We need the body of a robot's wrist that tilts 120 degrees each way between two fork cheeks, 142 mm apart. Measure from the wrist centre, midway between them. On one side, at 66 mm, sits the reducer's output: 92 mm across, eight M8 threads on a 72 mm circle, and a hole that slips over an 8 mm dowel pressed into the body. The reducer's fixed case, 116 mm across, begins at 70 mm. On the other side the body holds the outer ring of a bearing, 90 mm across and 10 mm wide, which floats against a spring. Square to that axis, 124 mm down, a motor unit attaches with a 112 mm spigot and eight M5 screws on a 127 mm circle; its 60 mm square motor reaches up past the centre, and its leads enter through the bearing. A 3 mm hole in the body's skin, 59 mm from the centre toward the bearing, takes a pin of the gauge that sets the tilt's zero. In an emergency stop 2.2 kN acts 348 mm from the centre. Dusty, splashed, painted surroundings; 300 a year.

Two hollow barrels crossing at right angles, with a motor inside, are a natural casting. At this volume it is sand cast in A356 round a single core and machined from three sides; from a fourth, only the gauge's 3 mm hole is drilled.

The cross barrel is 144 mm in diameter and 138 mm long, so 2 mm stay free at each cheek, but only 1 mm at the reducer's case, which stands 1 mm out of its cheek. The nose is 140 mm across. Walls are about 6 mm; 2.2 kN × 0.348 m = 766 N m gives less than 14 MPa in the nose.

The reducer's output fits a 92 mm pilot, 3 mm deep, against a 12 mm floor. Its M8 screws go in from the opposite side, through the bearing's opening. That opening is 86.5 mm behind the seat: heads on a 72 mm circle need 85 mm, and a shoulder remains for the spring. The bearing's seat is 12 mm deep, 2 mm more than the ring, for the spring and the float.

The dowel is pressed into the floor on the bench and stands 6 mm proud, to 72 mm, which is 1 mm past the cheek's face. So the body goes in between the cheeks held 1.5 mm toward the bearing's side, before the reducer is fitted.

Round the 112 mm nose bore the wall thickens to 14 mm for the M5 threads.

The model, in FreeCAD:

```python
"""Tilt housing."""

import math
import FreeCAD as App
import Part
from FreeCAD import Vector


class Holes:
    """Holes that enter a face. kind: "clear", "blind", "tap" or "ream"; sink: diameter and depth of a counterbore."""

    def __init__(self, face, spots, d, depth, kind="clear", sink=(0, 0)):
        self.face, self.spots, self.d, self.depth = face, spots, d, depth
        self.kind, self.sink = kind, sink


class Seat:
    """A stepped bore that enters a face: (diameter, depth) of each step."""

    def __init__(self, face, steps):
        self.face, self.steps = face, steps


class Reducer:
    """A reducer, measured from its output face. screws are (circle, count, thread); dowel is a spot on the output face."""

    def __init__(self, output, output_screws, dowel):
        self.output, self.output_screws, self.dowel = output, output_screws, dowel


def facing(origin, normal):
    """The plane of a face, its normal pointing out of the metal."""
    x_dir = Vector(0, 1, 0) if abs(normal.x) > 0.5 else Vector(1, 0, 0)
    return App.Placement(Vector(*origin), App.Rotation(x_dir, normal.cross(x_dir), normal, "ZXY"))


def polar(radius, angle):
    return radius * math.cos(math.radians(angle)), radius * math.sin(math.radians(angle))


def ring_of(circle, count, start=None):
    """Evenly spaced spots on a bolt circle, straddling the axes unless start is given."""
    return [polar(circle / 2, (180 / count if start is None else start) + 360 * k / count) for k in range(count)]


def zero_mark(origin, normal):
    """One of two holes, on both sides of a joint, that take the pins of the mastering gauge when the axis stands at its zero"""
    return Holes(facing(origin, normal), [(0, 0)], 3, 2, "blind")


DOWN = Vector(0, 0, -1)
NEAR = Vector(0, -1, 0)
FAR = Vector(0, 1, 0)
FRONT = Vector(-1, 0, 0)
PITCH = {3: 0.5, 4: 0.7, 5: 0.8, 6: 1, 8: 1.25, 10: 1.5, 12: 1.75, 16: 2}
CLEAR = {3: 3.4, 4: 4.5, 5: 5.5, 6: 6.6, 8: 9, 10: 11, 12: 13.5}
LEAD_IN = 0.5
SLIDE = 0.02
BEARING_FLOAT = 2
CLOCKING_DOWEL = (8, 20, 11)
WRIST_REDUCER = Reducer(92, (72, 8, 8), (36, 0))
BEND_BEARING = (70, 90, 10)
BEND_OUTPUT_Y = 66
TILT_R = 72
TILT_HALF = 69
NOSE_R = 70
NOSE_JOINT = 124
TILT_WALL = 6
TILT_FLOOR = 54
NOSE_SPIGOT = (112, 4)
TILT_PILOT = Seat(facing((0, TILT_HALF, 0), FAR), [(WRIST_REDUCER.output, TILT_HALF - BEND_OUTPUT_Y), (50, TILT_HALF - TILT_FLOOR)])
TILT_BEARING_SEAT = Seat(facing((0, -TILT_HALF, 0), NEAR), [(BEND_BEARING[1] + SLIDE, BEND_BEARING[2] + BEARING_FLOAT), (86.5, 14)])
NOSE_SEAT = Seat(facing((0, 0, -NOSE_JOINT), DOWN), [(NOSE_SPIGOT[0], 19)])
TILT_HOLES = Holes(facing((0, TILT_FLOOR, 0), NEAR), ring_of(*WRIST_REDUCER.output_screws[:2]), CLEAR[8], BEND_OUTPUT_Y - TILT_FLOOR, sink=(14, 2))
TILT_CLOCKING = Holes(TILT_HOLES.face, [WRIST_REDUCER.dowel], CLOCKING_DOWEL[0], TILT_HOLES.depth, "ream")
TILT_PAD = facing((1 - TILT_R, 39, -24), FRONT)
NOSE_TAPS = Holes(NOSE_SEAT.face, ring_of(127, 8, 0), 5, 13, "tap")
TILT_MARK = zero_mark((-TILT_R, 10 - TILT_HALF, 0), FRONT)


def outline(points):
    """A wire through (u, v) points; a third number rounds that corner."""
    spots, marks = [Vector(p[0], p[1], 0) for p in points], []
    for k, p in enumerate(points):
        here = spots[k]
        if len(p) < 3 or not p[2]:
            marks.append((here, None, here))
            continue
        back = (spots[k - 1] - here).normalize()
        on = (spots[(k + 1) % len(spots)] - here).normalize()
        half = back.getAngle(on) / 2
        reach = p[2] / math.tan(half)
        middle = here + (back + on).normalize() * (p[2] / math.sin(half) - p[2])
        marks.append((here + back * reach, middle, here + on * reach))
    edges = []
    for (first, middle, last), following in zip(marks, marks[1:] + marks[:1]):
        if middle is not None:
            edges.append(Part.Arc(first, middle, last).toShape())
        edges.append(Part.LineSegment(last, following[0]).toShape())
    return Part.Wire(edges)


def oblong(u0, u1, v0, v1, corner=0):
    return outline([(u0, v0, corner), (u1, v0, corner), (u1, v1, corner), (u0, v1, corner)])


def drafted(sections, at=App.Placement()):
    """A ruled loft through (height, shape) sections."""
    wires = [shape.translated(Vector(0, 0, height)) for height, shape in sections]
    return Part.makeLoft(wires, True, True).transformed(at.toMatrix())


def spin(points, at=App.Placement()):
    """Revolves (radius, height) points about the plane's normal."""
    profile = Part.Face(outline(points)).rotated(Vector(0, 0, 0), Vector(1, 0, 0), 90)
    solid = profile.revolve(Vector(0, 0, 0), Vector(0, 0, 1), 360)
    if solid.Volume < 0:
        solid.reverse()
    return solid.transformed(at.toMatrix())


def pilot_hole(holes):
    """The drill's diameter, and how deep its full diameter goes under the face."""
    if holes.kind == "tap":
        return round(holes.d - PITCH[holes.d] + 0.01, 1), holes.depth + 2 * PITCH[holes.d]
    return holes.d, holes.depth + 0.5


def drill(*patterns):
    cutters = []
    for holes in patterns:
        r, (sink, sunk) = holes.d / 2, holes.sink
        points = [(0, 0.5), (sink / 2, 0.5), (sink / 2, -sunk), (r, -sunk)] if sink else [(0, 0.5), (r, 0.5)]
        if holes.kind in ("blind", "tap"):
            core, floor = pilot_hole(holes)
            if core < holes.d:
                points += [(r, -holes.depth), (core / 2, -holes.depth)]
            points += [(core / 2, -floor), (0, -floor - 0.3 * core)]
        else:
            points += [(r, -holes.depth - 0.5), (0, -holes.depth - 0.5)]
        for u, v in holes.spots:
            cutters.append(spin(points, holes.face * App.Placement(Vector(u, v, 0), App.Rotation())))
    return cutters


def led_in(seat):
    """The steps of a seat whose mouths have room for a lead-in."""
    return [k for k, (d, _) in enumerate(seat.steps) if k == 0 or seat.steps[k - 1][0] - d >= 12]


def bore(*seats):
    cutters = []
    for seat in seats:
        points, top = [(0, 0.5), (seat.steps[0][0] / 2 + LEAD_IN, 0.5)], 0
        for k, (d, depth) in enumerate(seat.steps):
            points += [(d / 2 + LEAD_IN, -top), (d / 2, -top - LEAD_IN)] if k in led_in(seat) else [(d / 2, -top)]
            points.append((d / 2, -depth))
            top = depth
        cutters.append(spin(points + [(0, -top)], seat.face))
    return cutters


ABOUT_Y = facing((0, 0, 0), FAR)


def tilt_skin():
    barrel = spin([(0, -TILT_HALF), (TILT_R, -TILT_HALF, 6), (TILT_R, TILT_HALF, 6), (0, TILT_HALF)], ABOUT_Y)
    nose = spin([(0, -NOSE_JOINT), (NOSE_R - 1, -NOSE_JOINT), (NOSE_R, 1 - NOSE_JOINT), (NOSE_R, -104, 20), (NOSE_R - 4, -88, 20), (NOSE_R - 6, 0), (0, 0)])
    pad = drafted([(-9, oblong(-11, 11, -8, 8, 4)), (0, oblong(-10, 10, -7, 7, 3))], TILT_PAD)
    return barrel.fuse(nose).fuse(pad).removeSplitter()


def tilt_room():
    near = TILT_BEARING_SEAT.steps[1][1] - TILT_HALF
    barrel = spin([(0, near), (TILT_R - TILT_WALL, near, 5), (TILT_R - TILT_WALL, TILT_FLOOR, 5), (0, TILT_FLOOR)], ABOUT_Y)
    nose = spin([(0, NOSE_SEAT.steps[0][1] - NOSE_JOINT), (NOSE_SPIGOT[0] / 2, NOSE_SEAT.steps[0][1] - NOSE_JOINT), (NOSE_R - 10, -90, 10), (NOSE_R - 11, -62, 10), (50, -48), (0, -48)])
    return barrel.fuse(nose).removeSplitter()


housing = tilt_skin().cut(tilt_room())
housing = housing.cut(bore(TILT_PILOT, TILT_BEARING_SEAT, NOSE_SEAT))
housing = housing.cut(drill(TILT_HOLES, TILT_CLOCKING, NOSE_TAPS, TILT_MARK))

result = housing.removeSplitter()
Part.show(result)
```
